The piston rod of a knee damper pushes on the knee head through this part with up to 7.4 kN at each hard step, while the rod's eye swings on it. Measured from the middle plane, the head's fork has its inner faces at 10.2 mm and its outer faces at 20 mm on both sides, 8 mm bores, and a counterbore 12.2 mm wide and 3 mm deep in each outer face; the eye between them is 20 mm wide, with a PTFE-lined bush of 8 mm bore. Nothing may stand out past the fork, the joint gets wet, it must come apart for service, and 1,000 are needed a year.

With 3.7 kN on each side and the eye's load spread over its 20 mm, the middle of an 8 mm pin bends with about 32 N·m. On 50 mm³ that is 640 MPa. Annealed stainless would yield, and so would a soft core under a hard skin. I take stainless 420, quenched and tempered right through to 36 HRC, which yields near 900 MPa.

The pin has a 12 mm head, 3 mm thick, that fills one counterbore. Its shank ends level with the floor of the other, where an M5 screw with a wide head holds it. The M5 thread is 9.5 mm deep and its drill stops 5 mm short of the middle, so the most heavily bent section stays solid. A 4 mm key socket, only 2 mm deep, holds the head while the screw is tightened.

The pin is turned, and its shank is ground to 7.97 mm as the bush's running surface. A grinding wheel can't cut a sharp corner between shank and head. The radius it leaves would catch on the edge of the fork's bore, where the pin has only 0.015 mm of room all round, and the 3 mm head would then stand out of its 3 mm counterbore. So the wheel runs out in a groove round the shank right under the head, 1 mm wide and 0.3 mm deep; the pin hardly bends there.

The model, in OpenSCAD:

```openscad
// Eye pin.

$fn = 96;

HEAD_W = 40;
EYE_PIN_D = 8;
EYE_PIN_HEAD_D = 12;
EYE_PIN_HEAD_T = 3;
EYE_PIN_KEY = 4;
EYE_KEY_DEPTH = 2;
EYE_THREAD_D = 5;
EYE_THREAD_L = 9.5;
EYE_RELIEF_W = 1;  // the grinding wheel runs out in this groove under the head
EYE_RELIEF_DEPTH = 0.3;
PITCH = 0.8;
CLEAR_ABOVE = 1.5;
EDGE = 0.4;
eps = 0.01;

EYE_PIN_Y = HEAD_W / 2 - EYE_PIN_HEAD_T;

// A blind tapped hole, going up from z = 0.
module tapped(d, depth) {
    translate([0, 0, -CLEAR_ABOVE])
        cylinder(d = d, h = depth + CLEAR_ABOVE);
    translate([0, 0, depth - eps])
        cylinder(d = d - PITCH, h = 3 * PITCH + eps);
}

// A key socket going down from z = 0, with chip room under it.
module hex_socket(across, depth) {
    translate([0, 0, -depth])
        cylinder(r = across / sqrt(3), h = depth + CLEAR_ABOVE, $fn = 6);
    // flats of the round hole lie along the flats of the key
    translate([0, 0, -depth - 1])
        rotate([0, 0, 180 / $fn])
            cylinder(d = across, h = 1 + eps);
}

module pin_blank() {
    shank_r = (EYE_PIN_D - 0.03) / 2;
    relief_r = shank_r - EYE_RELIEF_DEPTH;
    head_r = EYE_PIN_HEAD_D / 2;

    rotate_extrude()
        polygon([
            [0, -EYE_PIN_Y],
            [shank_r - EDGE, -EYE_PIN_Y],
            [shank_r, -EYE_PIN_Y + EDGE],
            [shank_r, EYE_PIN_Y - EYE_RELIEF_W],
            [relief_r, EYE_PIN_Y - EYE_RELIEF_W],
            [relief_r, EYE_PIN_Y],
            [head_r - EDGE, EYE_PIN_Y],
            [head_r, EYE_PIN_Y + EDGE],
            [head_r, HEAD_W / 2 - EDGE],
            [head_r - EDGE, HEAD_W / 2],
            [0, HEAD_W / 2]
        ]);
}

difference() {
    pin_blank();
    translate([0, 0, HEAD_W / 2])
        hex_socket(EYE_PIN_KEY, EYE_KEY_DEPTH);
    translate([0, 0, -EYE_PIN_Y])
        tapped(EYE_THREAD_D, EYE_THREAD_L);
}
```
